A pool cleaner's lid must stay shut until someone presses it open with a finger. Design the moving latch. Datum: its pivot axis on the lid, which runs across; "below" is square to the lid.
- Pivot seats: 4.4 mm wide, in lid walls from 34.4 to 36.9 mm each side of centre, loaded from above; clear out to 38.5.
- Cap: screwed on after the latch, it closes the seats 2.2 mm above the axis. Its stop, inside the spring and 1.5 mm below the axis, ends the travel. Its top stands 2.2 mm above the lid's domed crown.
- Catch: a fixed bar, underside 40 mm below the axis, rear edge 3 mm ahead of it. It can draw 0.9 mm forward when the machine is lifted. The slot to it is 28 mm wide.
- Travel: 5°, finger pressing down in front of the axis.
- Return: a coil spring, 8 mm outside and 6.6 inside, pushes down with 3.6 N, 15 mm behind the axis; its fitted length is 15 mm, its upper seat 8 mm above the axis.
- Rest: lid floor 11.6 mm below the axis.
- Load: if the machine is turned over, a full basket puts 10 N on the catch.
- Pool water and sun; 60,000 a year.

Everything here works in one side view, so the latch is a single acetal moulding drawn from both sides, its halves meeting in the middle. Acetal slides well on the lid and the bar, and needs no separate pin: two tapered stubs, about 3.8 mm across in the seats, are moulded on. Plain acetal chalks and cracks in the sun, so the grade must be a black, UV-stabilised copolymer, which also stands the pool's chlorine better than homopolymer.

The hook hangs almost straight under the pivot. As drawn, its barb reaches 2.8 mm under the bar. But the stubs settle 0.3 mm in their seats while the heel, 17 mm behind the axis, stays on the floor, and this tips the barb back by 0.3 / 17 x 40 = 0.7 mm. So 2.1 mm hold, and 1.2 when the bar draws away. At 5° the barb moves 40 x sin 5° = 3.5 mm, so it clears. Turned over, 10 N acts 3 mm ahead of the axis and tries to open it with 30 N mm; the spring holds with 3.6 x 15 = 54 N mm.

A slope under the barb lets the lid be pressed shut. In front, a 67 mm wide tongue forms the button and runs down the face. Behind, a 3 mm tail carries a 4 mm peg that centres the spring, and a heel that rests on the floor.

The model, in build123d:

```python
"""Latch. Pressed on its button or its face, it swings its hook back from under the shell's bar. The hook hangs under the pivot, so a pull on the lid doesn't jam it.
x runs across, y to the rear and z up, square to the lid. The pivot axis lies at y = -123, z = 42.6, not at the origin."""

import math
from functools import cache
from build123d import *

DRAFT = 1
FAR = 600
UP = (0, 0, 1)
SIDES = (1, -1)  # left, right
HOOK_X = 13
WINDOW_AT = -34
DOME_TOP, DOME_R, DOME_LONG = 58, 349, 383
LATCH_X = 33.5
LATCH_V = -123
LATCH_W = 42.6
LATCH_PIN = 4
LATCH_FLOOR = 31
LATCH_TOP = 44.8
LATCH_SPRING_V = -108
SPRING_FROM = 35.6
SPRING_PEG = 4


def tan(a):
    return math.tan(math.radians(a))


def block(x0, x1, y0, y1, z0, z1):
    return Solid.make_box(abs(x1 - x0), abs(y1 - y0), abs(z1 - z0), Plane((min(x0, x1), min(y0, y1), min(z0, z1))))


def above(plane, height=0):
    """All that lies beyond a plane."""
    return plane.location * block(-FAR, FAR, -FAR, FAR, height, FAR)


def peg(at, d, h, way=UP, draft=DRAFT):
    """A round boss or hole, d across where it starts, that narrows by its draft."""
    plane = Plane(at, z_dir=way)
    return Solid.make_cone(d / 2, d / 2 - h * tan(draft), h, plane) if draft else Solid.make_cylinder(d / 2, h, plane)


def ruled(*outlines):
    """A drafted solid through outlines, each a wire or the corners of a polygon."""
    return Solid.make_loft([o if isinstance(o, Wire) else Wire.make_polygon(o) for o in outlines], ruled=True)


@cache
def dome(inset, low):
    """The clear crown of the lid, a slice of a long spheroid."""
    with BuildPart() as crown:
        with BuildSketch(Plane.XY):
            Ellipse(DOME_R - inset, DOME_LONG - inset)
            with Locations((DOME_R - 20, 0)):
                Rectangle(60, FAR, mode=Mode.INTERSECT)
        revolve(axis=Axis.Y, revolution_arc=70)
    return (Location((0, WINDOW_AT, DOME_TOP - DOME_R), (0, -125, 0)) * crown.part) & above(Plane.XY, low)


low, high = LATCH_W - 1.6, LATCH_TOP

def tongue(x, e):
    """From the pivot forward over the button and down the face; e thins it toward the sides."""
    return [(x, v, w) for v, w in (
        (LATCH_V + 1.5 - e, high - e), (-127.3 - e, high - e), (-127.3 - e, 52 - e), (-141.5 + e, 52 - e), (-141.5 + e, 42.6 + e), (-137.2 + e, 42.6 + e),
        (-137.2 + e, -12 + e), (-135.4 - e, -12 + e), (-134 - e, 44.3 + e), (-130.3 + e, 45.2 + e), (-130.3 + e, low + e), (LATCH_V + 1.5 - e, low + e))]

def hook(x, e):
    """Its barb has a lead-in below, and a long flat above that stays under the bar when the shell flexes on its handle."""
    return [(x, v, w) for v, w in (
        (-124.9 + e, LATCH_W), (-124.9 + e, 2.4 - e), (-128.8 + e, 2.4 - e), (-128.8 + e, 1.7), (-124.7, -2.2 + e), (-123.8 - e, -2.2 + e),
        (-122.3 - e, 6), (-121.7 - e, LATCH_W))]

def tail(x, e):
    """It carries the spring, and its heel rests on the lid."""
    end, foot = LATCH_SPRING_V + 5, SPRING_FROM - 3
    return [(x, v, w) for v, w in (
        (LATCH_V, foot + e), (end - 3 + e, foot + e), (end - 3 + e, LATCH_FLOOR + e), (end - e, LATCH_FLOOR + e), (end - e, SPRING_FROM - e), (LATCH_V, SPRING_FROM - e))]
with BuildPart() as latch:
    add(ruled(tongue(-LATCH_X, 0.35), tongue(0, 0), tongue(LATCH_X, 0.35)))
    add(above(Plane.XY, 43) - dome(-2, 40), mode=Mode.SUBTRACT)  # the button is flush with the cap
    with BuildSketch(Plane.XZ.offset(125)):  # the tongue's round corners
        with Locations((0, 38)):
            RectangleRounded(2 * LATCH_X + 0.02, 100.02, 9)
    extrude(amount=20, both=True, mode=Mode.INTERSECT)
    add([Location((s * LATCH_X, -137.6, 40), (0, 0, s * 55)) * block(-10, 10, -10, 0, 0, 15) for s in SIDES], mode=Mode.SUBTRACT)  # the button's cut corners
    add([peg((0, LATCH_V, LATCH_W), LATCH_PIN + 0.6, LATCH_X + 4.6, (s, 0, 0), 0.65) for s in SIDES])
    add([ruled(hook(-HOOK_X, 0.13), hook(0, 0), hook(HOOK_X, 0.13)), ruled(tail(-6, 0.06), tail(0, 0), tail(6, 0.06))])
    add(peg((0, LATCH_SPRING_V, SPRING_FROM - 0.5), 4, SPRING_PEG + 0.5, draft=0))  # centres the spring

result = latch.part
```
